The moving top of an air slide carries 2 kg and a 10 N m pitching moment. Datum: middle of the top front edge; x rearward, y sideways, depths from the top.

- Payload: M4 at x 8, 73, 138, y ±14; 4 mm locating pins on the centre line at x 8 and 73.
- Two steel guides, 10 x 6 mm, seat at depth 5.5, from x 44.5 to 200.5, with 2 mm stoppers behind. M3 screws from below at x 54.5 to 190.5, pitch 34, y ±14.7. One guide's back is fixed at y 18.7; the other must adjust inward.
- A fixed rail, 15 mm wide, reaches up to depth 5.5.
- Front plate: M4 at y ±20, depth 5.5; 2.5 mm pins at y ±14, depth 3.
- Bolt heads, 7 mm, pass at x 17 to 169, pitch 38.
- Stop blocks, 18.3 mm long, at x 125.75 and 187.75 on the +y side: M4 pairs 8.5 apart, depth 8.
- The body below, flush at y 25, rises to depth 12.5 at y ±20.
- 5,000 yearly.

A constant channel section, 5,000 times a year, suits an extrusion. I choose 6063-T6, machined all round where parts seat, and hard anodised.

The section is 50 x 13 mm. At 203 mm long it just covers the guides' rear stoppers, which end at 202.5 mm. The deck is 5.5 mm thick over the guides, all of it thread for the M3 and M4 screws. Over the rail it is relieved by 0.6 mm.

Behind the front, the walls are 6.3 mm thick on the fixed guide's side and 6 mm on the other. There the channel leaves 0.3 mm behind the guide, and five M3 set-screw threads, one at each guide screw, push it inward.

The front plate's M4 threads would break through walls that thin, so for the first 14 mm they stay 8.5 mm thick.

The top is lowered by 0.5 mm along the middle, so payloads rest on two lands. Seats 1 mm deep take the stop blocks' thrust off their screws. Holes of 9 mm let the bolt heads through.

CAD program (CadQuery, mm):

```python
"""Table. Origin: the middle of the top front edge, Z up.

GUIDE_X, MOUNT_X and STRIKER_SEAT_X count from the body's front face, which lies 2 behind the table's when retracted.
RACE_Z, STRIKER_Z and the heights of the plate's screws and pins count up from the body's base, 32 below the table's top.
"""

import math
import cadquery as cq

PITCH = {2: 0.4, 3: 0.5, 4: 0.7, 5: 0.8, 8: 1}  # ISO metric coarse; M8 x 1 is a fine thread
DRILL_POINT = 140
MOUTH = 0.2  # chamfer at a tapped hole
BREAK = 0.3  # edge break and lead-in
FINE = 0.1  # what a small reamer takes out
# Tapped holes: thread, its depth, depth of the tap drill's full diameter
DOWEL_D, DOWEL_DEEP, DOWEL_SLOT = 4, 3.5, 5  # for ISO 2338 pins
SEAT_DEEP = 1  # seats for the stop blocks on the +y side
TABLE_W = 50
PORT_Y = TABLE_W / 2  # body and table are flush on the +y side
DIE_R = 0.4  # corners of the extrusions
MOUNT_FIRST, MOUNT_PITCH = 15, 38
MOUNT_X = [MOUNT_FIRST + MOUNT_PITCH * k for k in range(5)]
RACE_Z = 23.5
RACE_GAP = 1.2  # between rail and guide
RAIL_W = 15
GUIDE_W = 10
GUIDE_H = 6
GUIDE_X = 120.5  # its middle, retracted
GUIDE_Y = RAIL_W / 2 + RACE_GAP  # its raceway face
GUIDE_PITCH = 34
GUIDE_HOLE_X = [GUIDE_PITCH * k for k in range(-2, 3)]
GUIDE_HOLE_Y = 6  # from the raceway face
HEIGHT, TABLE_L, TABLE_H = 32, 203, 13
TABLE_X = -2  # its front face, retracted
TABLE_CHAMFER_W, TABLE_CHAMFER_H = 3, 2.5
LIP_W, LIP_H = 2.5, 1
TOP_RELIEF_W, TOP_RELIEF_DEEP = 20, 0.5  # between the mounting lands
DECK_T = HEIGHT - RACE_Z - GUIDE_H / 2
RAIL_ROOM_W, RAIL_ROOM = 18, 0.6  # over the rail
DATUM_Y = GUIDE_Y + GUIDE_W  # the wall that the guide on the +y side lies against
PRELOAD_GAP = 0.3  # behind the other guide
CHEEK_Y, CHEEK_L, CHEEK_R = 16.5, 14, 6.5  # ahead of the guides the walls stay thick, for the end plate's screws
GUIDE_SCREW_X = [GUIDE_X + x for x in GUIDE_HOLE_X]
GUIDE_SCREW_Y = (-GUIDE_Y - GUIDE_HOLE_Y, GUIDE_Y + GUIDE_HOLE_Y)
GUIDE_SCREW_HOLE = (3, DECK_T, DECK_T)
PRELOAD_X = GUIDE_SCREW_X  # one at each guide screw
PRELOAD_WALL = PORT_Y - DATUM_Y - PRELOAD_GAP
PRELOAD_HOLE = (3, PRELOAD_WALL, PRELOAD_WALL)
WORK_FIRST, WORK_PITCH, WORK_Y = 8, 65, (-14, 14)  # from the table's front
WORK_X = [WORK_FIRST + WORK_PITCH * k for k in range(3)]
WORK_HOLE = (4, DECK_T, DECK_T)
ACCESS_D = 9  # over the mounting bolts
STRIKER_L, STRIKER_PITCH, STRIKER_Z = 18.5, 8.5, 24
STRIKER_SEAT_X = (123.75, 185.75)  # middles, for the extension and the retraction end
STRIKER_WALL = PORT_Y - SEAT_DEEP - DATUM_Y
STRIKER_HOLE = (4, STRIKER_WALL, STRIKER_WALL)
PLATE_SCREWS = [(-20, 26.5), (20, 26.5)]  # at 4 kN each the joint stays shut to 870 N forward and 1080 N back at depth 22.5, where the cylinders' rods hold the plate
PLATE_SCREW_HOLE = (4, 9.3, 11.5)
PLATE_PINS = [(-14, 29), (14, 29)]  # ISO 2338 m6: pressed into the table, sliding in the plate
PIN_D, PIN_L, PIN_DRILLED = 2.5, 6, 3.8
PIN_PRESS = 0.02


def point_length(d):
    return d / 2 / math.tan(math.radians(DRILL_POINT / 2))


def outline(corners):
    """A closed sketch through (u, v) or (u, v, fillet radius)."""
    points = [corner[:2] for corner in corners]
    sketch = cq.Sketch().polygon([*points, points[0]])
    for u, v, radius in (corner for corner in corners if len(corner) == 3):
        sketch = sketch.vertices(cq.selectors.NearestToPointSelector((u, v, 0))).fillet(radius).reset()
    return sketch


def countersunk_holes(part, d, deep, plane, points):
    return part.copyWorkplane(plane).pushPoints(points).cskHole(d, d + 2 * MOUTH, 90, deep)


def drill_holes(part, d, deep, plane, points):
    """Blind holes with the drill's point below their depth."""
    drill = (
        cq.Workplane("XZ")
        .polyline([(0, 0), (d / 2, 0), (d / 2, -deep), (0, -deep - point_length(d))])
        .close()
        .revolve(360, (0, 0), (0, 1))
        .val()
    )
    return part.cut(plane.pushPoints(points).eachpoint(lambda loc: drill.moved(loc), True))


def tap_holes(part, hole, plane, points):
    """What drill, countersink and tap take out below the plane."""
    d, deep, drilled = hole
    part = countersunk_holes(part, d, deep, plane, points)
    if drilled > deep:
        part = drill_holes(part, d - PITCH[d], drilled, plane, points)
    return part


def pin_holes(part, d, plane, points):
    """Blind reamed holes for the end plate's pins."""
    part = countersunk_holes(part, d, PIN_L / 2 + MOUTH, plane, points)
    return drill_holes(part, d - FINE, PIN_DRILLED, plane, points)


def table_section():
    """The table across Y and Z, its face at z = 0."""
    side = [(TOP_RELIEF_W / 2 - TOP_RELIEF_DEEP, -TOP_RELIEF_DEEP), (TOP_RELIEF_W / 2, 0),
            (PORT_Y - TABLE_CHAMFER_W, 0), (PORT_Y, -TABLE_CHAMFER_H),
            (PORT_Y, -TABLE_H, BREAK), (PORT_Y - LIP_W, -TABLE_H, DIE_R), (PORT_Y - LIP_W, LIP_H - TABLE_H, DIE_R),
            (CHEEK_Y, LIP_H - TABLE_H, DIE_R), (CHEEK_Y, -DECK_T),
            (RAIL_ROOM_W / 2, -DECK_T), (RAIL_ROOM_W / 2, RAIL_ROOM - DECK_T, DIE_R)]
    return outline([*[(-y, *rest) for y, *rest in side], *reversed(side)])


def guide_room(past, grow=0):
    """The channel's plan behind the cheeks, to past the table's rear end; grow widens it."""
    near, far = -DATUM_Y - PRELOAD_GAP - grow, DATUM_Y + grow
    front, rear = CHEEK_L - grow, TABLE_L + past
    return outline([(front, near, CHEEK_R + grow), (rear, near), (rear, far), (front, far, CHEEK_R + grow)])


table = cq.Workplane("YZ").placeSketch(table_section()).extrude(TABLE_L)
room = cq.Workplane("XY", origin=(0, 0, -DECK_T)).placeSketch(guide_room(LIP_H)).extrude(-TABLE_H)
# Edge break at the channel's mouth
flare = (
    cq.Workplane("XY", origin=(0, 0, BREAK - LIP_H - TABLE_H))
    .placeSketch(guide_room(3 * LIP_H, LIP_H))
    .extrude(2 * LIP_H)
    .faces(">Z")
    .edges()
    .chamfer(LIP_H)
)
table = table.cut(room).cut(flare)

# Top
top = cq.Workplane("XY")
relief = cq.Workplane("XY", origin=(0, 0, -TOP_RELIEF_DEEP))
table = tap_holes(table, WORK_HOLE, top, [(x, y) for x in WORK_X for y in WORK_Y])
table = tap_holes(table, GUIDE_SCREW_HOLE, top, [(x - TABLE_X, y) for x in GUIDE_SCREW_X for y in GUIDE_SCREW_Y])
table = countersunk_holes(table, ACCESS_D, None, relief, [(x - TABLE_X, 0) for x in MOUNT_X])
table = (
    table.copyWorkplane(relief)
    .pushPoints([(WORK_X[0], 0)])
    .cskHole(DOWEL_D, DOWEL_D + 2 * BREAK, 90, DOWEL_DEEP - TOP_RELIEF_DEEP)
    .copyWorkplane(top)
    .pushPoints([(WORK_X[1], 0)])
    .slot2D(DOWEL_SLOT, DOWEL_D)
    .cutBlind(-DOWEL_DEEP)
)

# Sides
table = tap_holes(table, PRELOAD_HOLE, cq.Workplane("XZ", origin=(0, -PORT_Y, 0)),
                  [(x - TABLE_X, RACE_Z - HEIGHT) for x in PRELOAD_X])
table = table.cut(
    cq.Workplane("XY", origin=(0, PORT_Y, 0))
    .pushPoints([(x - TABLE_X, 0) for x in STRIKER_SEAT_X])
    .box(STRIKER_L, 2 * SEAT_DEEP, HEIGHT)
)
table = tap_holes(table, STRIKER_HOLE, cq.Workplane("ZX", origin=(0, PORT_Y - SEAT_DEEP, 0)),
                  [(STRIKER_Z - HEIGHT, x - TABLE_X + way * STRIKER_PITCH / 2) for x in STRIKER_SEAT_X for way in (-1, 1)])

# Front face
front_face = cq.Workplane("ZY")
table = tap_holes(table, PLATE_SCREW_HOLE, front_face, [(z - HEIGHT, y) for y, z in PLATE_SCREWS])
table = pin_holes(table, PIN_D - PIN_PRESS, front_face, [(z - HEIGHT, y) for y, z in PLATE_PINS])

result = table
```
